A sprung arm carries the left drive wheel of a cleaning robot. This hood keeps dirt inside the wheel bay and stops the arm. Datum: floor under the robot's centre, x to the tail, left is -y.

- Bay rim: z 35.5, x -73 to 44, y -102.5 to -151.5.
- Posts for 2.9 mm screws at (50.5, -109), (31, -156), (-77.5, -126).
- Tyre: 70 across, axle x 2, z 35, y -107 to -124.
- Motor: 24.4 across, at x -55, z 49, projecting inboard past the rim; it swings 7 mm rearward and 5 mm down.
- Gear case outboard of y -130; its top at the axle must stop at z 56.8, under 55 N.
- Spring: 6.5 across, 15 N, at y -133.5, z 69.5, from the arm's hook at x -61 to x 27.
- Arm shaft, 3 mm, ends at x -63, y -151.5, z 31 and must stay in.
- Shell above at z 75, but ahead of x 0 its brow hangs to z 68, between radii 151.5 and 154 from the robot's centre; cables cross outboard at z 69.7.
- 100,000 a year.

The tyre reaches z 70 and the shell is at 75, so height is the problem. The roof rises to 74.5 only over the tyre, leaving 2.5 mm above it. Elsewhere it stays at 67.5, where the cables pass, and 0.5 mm under the shell's brow.

It is an ABS moulding with 2 mm walls, open downward, so one core forms the inside. The core also forms the motor's window, 36 mm long, which clears the motor at both ends of its swing.

The spring lies in a slot along the low roof and hooks onto a post moulded behind it. A rib hanging from the roof meets the gear case at z 56.85. Its tip is 1.4 mm thick and lies over about 7 mm of the case, so 55 N gives about 6 MPa in the rib. The tip is flat and the case slopes 8° under it, so the front edge touches first: at 40 MPa, where ABS yields, it needs 1.4 mm², and beds in by less than 0.1 mm to get it.

Three feet, 2 mm thick, take the screws. A small tab hangs down to z 29 over the end of the arm's shaft, so the shaft cannot creep out once the hood is fitted.

The model, in OpenSCAD:

```openscad
// Left wheel housing. The hood over a wheel. Its origin is the robot's.

$fn = 96;
eps = 0.01;

THIN = 2;
DRAFT = 1;
RIB_DRAFT = 0.6;
CLEAR = 3.2;  // thread-forming screw 2.9
AXLE_X = 2;
WHEEL_D = 70;
AXLE_Z = WHEEL_D / 2;
PIVOT_X = -63;
PIVOT_Z = 31;
CASE_Y = 130;
CASE_R = 21.5;
NOSE_R = 15.5;
ARM_TILT = 14;
WHEEL_TRAIN = [[0.5, 14, 56], [0.6, 13, 47], [0.8, 12, 45]];  // module, pinion, wheel
BAY_X0 = -73;
BAY_X1 = 44;
BAY_Y0 = 102.5;
BAY_Y1 = 151.5;
BAY_Z = 35.5;
POD_HIGH = 74.5;
POD_LOW = 67.5;
POD_SCREWS = [[50.5, 109], [31, 156], [-77.5, 126]];
SPRING_X0 = -61;
SPRING_X1 = 27;
SPRING_Y = 133.5;
SPRING_Z = 69.5;

function polar(radius, degrees, about = [0, 0]) =
    about + radius * [cos(degrees), sin(degrees)];

function reach(stage) = stage[0] * (stage[1] + stage[2]) / 2;

arm = reach(WHEEL_TRAIN[0]) + reach(WHEEL_TRAIN[1]) + reach(WHEEL_TRAIN[2]);
axle = [AXLE_X, AXLE_Z];
motor = polar(arm, 180 - ARM_TILT, axle);  // side view (x, z)

// Height of the gear case's straight upper edge at x.
function case_edge(x) =
    let (normal = 180 - ARM_TILT - acos((CASE_R - NOSE_R) / arm),
         a = polar(NOSE_R, normal, motor),
         b = polar(CASE_R, normal, axle))
    a[1] + (b[1] - a[1]) * (x - a[0]) / (b[0] - a[0]);

// A cone with radius r at the level `at`, narrowing upward by the draft.
module drafted_pin(r, z0, z1, at) {
    translate([0, 0, z0])
        cylinder(h = z1 - z0,
                 r1 = r - (z0 - at) * tan(DRAFT),
                 r2 = r - (z1 - at) * tan(DRAFT));
}

// A block with round corners. It has its own size at BAY_Z and narrows upward.
module rounded_block(x0, x1, y0, y1, r, z0, z1) {
    hull()
        for (x = [x0 + r, x1 - r], y = [y0 + r, y1 - r])
            translate([x, y, 0])
                drafted_pin(r, z0, z1, BAY_Z);
}

// A block with sharp corners. It has its own size at z0 and narrows toward z1, up or down.
module block(x0, x1, y0, y1, z0, z1, lean = DRAFT) {
    high = abs(z1 - z0);
    wide = x1 - x0;
    deep = y1 - y0;
    slope = 2 * high * tan(lean);
    translate([(x0 + x1) / 2, (y0 + y1) / 2, z0])
        mirror([0, 0, z1 < z0 ? 1 : 0])
            linear_extrude(height = high, slices = 1,
                           scale = [(wide - slope) / wide, (deep - slope) / deep])
                square([wide, deep], center = true);
}

module wheel_bay(inset, z0, z1) {
    rounded_block(BAY_X0 + inset, BAY_X1 - inset, BAY_Y0 + inset, BAY_Y1 - inset,
                  6 - inset, z0, z1);
}

module hood(inset, z0, z1) {
    rounded_block(AXLE_X - WHEEL_D / 2 - 5 + inset, BAY_X1 - inset - 0.01,
                  BAY_Y0 + inset + 0.01, CASE_Y - 1 - inset,
                  6 - inset, z0, z1);
}

module screw_lug(p) {
    translate([0, 0, BAY_Z])
        linear_extrude(height = THIN)
            hull() {
                translate(p) circle(d = 7);
                translate([min(max(p[0], BAY_X0 + 3), BAY_X1 - 4), min(p[1], BAY_Y1 - 3)])
                    circle(d = 7);
            }
}

module housing() {
    difference() {
        union() {
            wheel_bay(0, BAY_Z, POD_LOW);
            hood(0, POD_LOW - 1, POD_HIGH);
            for (p = POD_SCREWS)
                screw_lug(p);
            // tab over the end of the arm's shaft
            block(PIVOT_X - 3, PIVOT_X + 3, BAY_Y1 - 1, BAY_Y1 + 1.8, BAY_Z, BAY_Z + THIN);
            block(PIVOT_X - 3, PIVOT_X + 3, BAY_Y1 + 0.1, BAY_Y1 + 1.8, BAY_Z, PIVOT_Z - THIN);
        }
        wheel_bay(THIN, BAY_Z - eps, POD_LOW - THIN);
        hood(THIN, POD_LOW - THIN - 1, POD_HIGH - THIN);
        // the motor swings here
        block(motor[0] - 14, motor[0] + 22, BAY_Y0 - 2, BAY_Y0 + 6, BAY_Z - eps, POD_LOW - 4);
        // slot for spring and hook
        translate([SPRING_X0 - 7, SPRING_Y - 3.9, POD_LOW - 3])
            cube([SPRING_X1 - SPRING_X0 + 7, 7.8, 4]);
        for (p = POD_SCREWS)
            translate([p[0], p[1], BAY_Z - eps])
                cylinder(h = THIN + 2 * eps, d = CLEAR);
    }

    // post for the spring
    hull()
        for (x = [SPRING_X1 + 1.7, SPRING_X1 + 3.5])
            translate([x, SPRING_Y, 0])
                drafted_pin(1.7, POD_LOW - 1, SPRING_Z + 3.5, SPRING_Z);

    // upper stop
    block(AXLE_X - 0.8, AXLE_X + 0.8, SPRING_Y + 6, BAY_Y1 - 1.5,
          POD_LOW - 1, case_edge(AXLE_X - 0.8) + 0.02, RIB_DRAFT);
}

// The hood is drawn on the right side (+y) and mirrored to the left.
mirror([0, 1, 0])
    housing();
```
